- Carries 180 A, continuously, from an incoming copper bar to the switches on a circuit board.
- Datum: a 4.2 mm hole in the board, 1.6 mm thick; a second such hole lies at (0, −81) mm. Both may be used to place the part for soldering.
- Switches stand along the line x = 0, from y −88 to 22.
- The incoming bar is 14 mm wide and lies along y = 0 from x = 59 outward, its top level with the board's, in an opening that starts at x = 58. It has M4 threads at x 65.3 and 77.3.
- The other pole's conductor has its edge at y = 12.5 beside the incoming bar, and at y = 26 beyond the switches. Keep 3 mm from it.
- Nothing may stand out below the board.
- 50,000 a year.

One feed has to reach a row of switches 110 mm long, so the plan is a T: a stem along the switches and an arm out to the bolts.

I take 5 A/mm² as the ceiling for copper inside a closed case. At 4 mm thick and 13 mm wide the bar carries 180 / 52 = 3.5 A/mm². At the bolts the arm widens to 17 mm, because the 4.8 mm holes take their share; there it is 180 / (12.2 × 4) = 3.7. The wide part stays 4 mm from the other pole.

It is stamped from copper strip and tinned for soldering. Two pegs, 4 mm across, are half-sheared in the same tool and drop into the board's holes with 0.1 mm of play all round. They stand 1.4 mm high, so they end inside the 1.6 mm board. The blank is turned 45° on the strip so that the Ts nest.

CAD program (CadQuery, mm):

```python
"""Supply busbar. The brief's datum hole lies at (3.5, 28) here, and the board's top at z = 0."""

import cadquery as cq

LENGTH = 202
PAD_X = LENGTH / 2 + 0.8
BAY_X = 61.5
EYE_HOLE = 4.8
IN_Y = 38.5
IN_POLE = 10.5
BUS_T = 4
BUS_W = 13
LAP_W = 17
LAP_END = 89
IN_BOLT_XS = (-21, -33)
SUPPLY_X = 3.5
SUPPLY_YS = (-60, 50)
SUPPLY_PEGS = [(SUPPLY_X, -53), (SUPPLY_X, IN_Y - IN_POLE)]
PEG_D = 4
PEG_H = 1.4


def copper_bar(corners, radius, holes, d, thickness, pegs):
    bar = (
        cq.Workplane("XY")
        .polyline(corners)
        .close()
        .extrude(thickness)
        .edges("|Z")
        .fillet(radius)
        .faces(">Z")
        .workplane(origin=(0, 0, 0))
        .pushPoints(holes)
        .hole(d)
    )
    # half-sheared; they place a busbar on the board while it is soldered
    bar = bar.pushPoints(pegs).hole(PEG_D, PEG_H)
    return bar.union(cq.Workplane("XY").pushPoints(pegs).circle(PEG_D / 2).extrude(-PEG_H))


pegs = SUPPLY_PEGS

x, y, (near, far), w, lap = SUPPLY_X, IN_Y - IN_POLE, SUPPLY_YS, BUS_W / 2, LAP_W / 2
corners = [(x - w, near), (x + w, near), (x + w, y - w), (BAY_X - 6, y - w), (BAY_X - 2, y - lap), (LAP_END, y - lap),
           (LAP_END, y + lap), (BAY_X - 2, y + lap), (BAY_X - 6, y + w), (x + w, y + w), (x + w, far), (x - w, far)]

result = copper_bar(corners, 2, [(PAD_X + bolt, y) for bolt in IN_BOLT_XS], EYE_HOLE, BUS_T, pegs)
```
